Glass leans on small wheels that stick out through the smooth face of a wall. Behind it a light sensor runs up and down to find the sheet's top edge. Design the face.

- Datum: the wall's middle, and the glass's lower edge (height 0).
- The face covers 1,530 mm to each side and heights 35 to 2,335.
- Wheels, 50 mm across and 20 mm wide, reach 12 mm ahead of the face. Rows at 145, 345 and 545 have 15 each, 203 mm apart; rows at 845 to 2,045, every 300, have 10 each, 320 mm apart. All rows are centred.
- The sensor runs at -1,315, between uprights whose inner sides are 100 mm apart. It must see heights from 250 to 2,100.
- M5 threads in the frame: at ±1,500, heights 120 to 2,240 every 530; at -750, 0 and 750, heights 44 and 2,315.
- Glass never loads the face.
- 20 a year.

The face carries only itself, so 2 mm DC01 is enough. It weighs about 105 kg, and 16 screws share that at some 65 N each.

At 2,300 mm it is wider than common coil. The blank is therefore two 1,250 mm widths, butt-welded and dressed flush, because a lapped or open seam would show and catch splinters. A large laser then cuts every opening in one set-up, which keeps all 95 wheel windows true to each other.

Where a wheel passes through the sheet it is 45 mm long and 20 mm wide. Windows of 50 x 26 mm leave 2.5 mm at each end and 3 mm above and below.

The sensor's slot is 100 mm wide, as wide as the space between the uprights, and runs from 235 to 2,229 mm, past both ends of the range. It lies between two columns of wheels, so no wheel is lost. Screw holes are 6.6 mm for M5, which lets so large a sheet find its threads.

The model, in FreeCAD:

```python
"""Measuring skin."""

import FreeCAD as App
import Part
from FreeCAD import Vector

SKIN_T = 2
CLEAR = {4: 4.5, 5: 5.5, 6: 6.6, 8: 9, 10: 11, 12: 13.5, 20: 22}
WALL_HALF, END_PLATE_T = 1530, 10
FRAME_HALF = WALL_HALF - END_PLATE_T
SKIN_FROM, SKIN_TO = 35, 2335
STILE = (40, 60, 5)
STILE_X = FRAME_HALF - STILE[0] / 2
WINDOW = (50, 26)
UPPER_ROWS, UPPER_X = [845 + 300 * k for k in range(5)], [(k - 4.5) * 320 for k in range(10)]
LOWER_ROWS, LOWER_X = [145 + 200 * k for k in range(3)], [(k - 7) * 203 for k in range(15)]
SLOT_X, SLOT_S, SLOT_W, SLOT_L, STRIP_SCREW = 1315, 1232, 100, 1994, 984
STILE_SCREWS, EDGE_SCREWS, EDGE_SCREW_S = [120 + 530 * k for k in range(5)], (-750, 0, 750), (44, SKIN_TO - STILE[0] / 2)
SKIN_SCREWS = [(side * STILE_X, s) for side in (-1, 1) for s in STILE_SCREWS] + [(x, s) for x in EDGE_SCREWS for s in EDGE_SCREW_S]


def wheel_spots(measuring):
    """Backing wheels of a wall. The measuring wall has them all; on walls that don't measure, a middle strip takes the place of two."""
    spots = [(x, s) for s in UPPER_ROWS for x in UPPER_X] + [(x, s) for s in LOWER_ROWS for x in LOWER_X]
    return [(x, s) for x, s in spots if measuring or x or s < SLOT_S - SLOT_L / 2]


def opening(x, s, width, length):
    """Cutter for a rectangular opening centred on (x, s)."""
    return Part.makeBox(width, SKIN_T + 2, length, Vector(x - width / 2, -SKIN_T - 1, s - length / 2))


def hole(x, s, diameter):
    """Cutter for a round hole centred on (x, s)."""
    return Part.makeCylinder(diameter / 2, SKIN_T + 2, Vector(x, -SKIN_T - 1, s), Vector(0, 1, 0))


measuring = True

skin = Part.makeBox(2 * WALL_HALF, SKIN_T, SKIN_TO - SKIN_FROM, Vector(-WALL_HALF, -SKIN_T, SKIN_FROM))
cutters = [opening(x, s, *WINDOW) for x, s in wheel_spots(measuring)]
cutters += [hole(x, s, CLEAR[6]) for x, s in SKIN_SCREWS]
if measuring:
    cutters.append(opening(-SLOT_X, SLOT_S, SLOT_W, SLOT_L))
else:
    for x in (-SLOT_X, 0, SLOT_X):
        cutters.append(opening(x, SLOT_S, SLOT_W - 20, SLOT_L - 50))
        cutters += [hole(x, SLOT_S + side * STRIP_SCREW, CLEAR[5]) for side in (-1, 1)]

result = skin.cut(cutters)
Part.show(result)
```
